- One at each end of a magnet rotor: it holds sheets and magnets endwise. 6,000 a year.
- Datum: the core's end face, z = 0, outward positive.
- Core 36.2 mm across; magnets reach 42.3 mm diameter and end 0.2 mm inside the face.
- Shaft seat 22.08 mm over a straight knurl, for a press fit. At one end a 26 mm shaft collar begins at z = 3.5 and the ring bears on it.
- A thin sleeve, 42.4 mm inside, is pushed over the finished rotor and ends at z = 2.5.
- The rotor then enters a 44 mm stator bore, pulled sideways by its magnets.
- Balancing: dabs of putty, 4 mm across and 1.5 mm high, must stay on at 7,000 rpm.

The ring lies across the ends of the magnets, where steel would short their flux, so it is 6061-T6 aluminium. Bore and rim are turned in one chucking and are true to each other.

Its rim is 42.3 mm, level with the magnets, so it covers their ends and lets the sleeve pass. The rim is straight for 2.5 mm, which supports the sleeve's end, then tapers at 15° over another 2.5 mm to about 41 mm. The taper leads the sleeve on, and later guides the rotor into the stator.

A recess in the outer face, 37 mm across and 1.5 mm deep, does two jobs. Its rim keeps the balancing putty from flying outward, and its floor at z = 3.5 meets the shaft's collar. The remaining 3.5 mm of hub grips the shaft over 3.1 mm; the other 0.4 mm is the bore's lead-in. Both ends use the same ring.

The part in build123d (millimetres):

```python
"""Rotor end ring. Its face at z = 0 lies on the sheets and covers the magnets' ends."""

import math
from build123d import *

LEAD_IN = 0.4
CORE_SEAT_D = 22
END_RING_D, END_RING_T, END_RING_LEAD, END_RING_TAPER = 42.3, 5, 2.5, 15  # the rings hold sheets and magnets, and lead sleeve and stator on
END_RING_RECESS_D, END_RING_RECESS_DEPTH = 37, 1.5  # its rim keeps the balancing putty in


def tan(degrees):
    return math.tan(math.radians(degrees))


def outline(corners, plane=Plane.XY):
    """A polygon; a third number at a corner is its radius."""
    with BuildSketch() as flat:
        Polygon(*[c[:2] for c in corners], align=None)
        for x, y, radius in (c for c in corners if len(c) > 2):
            fillet(flat.vertices().sort_by_distance((x, y, 0))[0], radius)
    face = flat.face()
    return plane * (face if face.normal_at().Z > 0 else -face)


def section(corners):
    """Half a section through the axis, as (radius, z)."""
    return outline(corners, Plane.XZ)


def bore_contour(diameter, mouth, floor, way):
    """A seat with its lead-in as (radius, z); way is the direction in which it opens."""
    radius = diameter / 2
    return [(radius + LEAD_IN, mouth), (radius, mouth - way * LEAD_IN), (radius, floor)]


END_RING_HUB_T = END_RING_T - END_RING_RECESS_DEPTH
END_RING_RIM_CONTOUR = [(END_RING_D / 2 - END_RING_LEAD * tan(END_RING_TAPER), END_RING_T), (END_RING_D / 2, END_RING_T - END_RING_LEAD), (END_RING_D / 2, 0)]
END_RING_BORE_CONTOUR = [(END_RING_RECESS_D / 2, END_RING_T), (END_RING_RECESS_D / 2, END_RING_HUB_T), *bore_contour(CORE_SEAT_D, END_RING_HUB_T, 0, 1)]

with BuildPart() as ring:
    revolve(section([*END_RING_BORE_CONTOUR, *END_RING_RIM_CONTOUR[::-1]]), Axis.Z)

result = ring.part
```
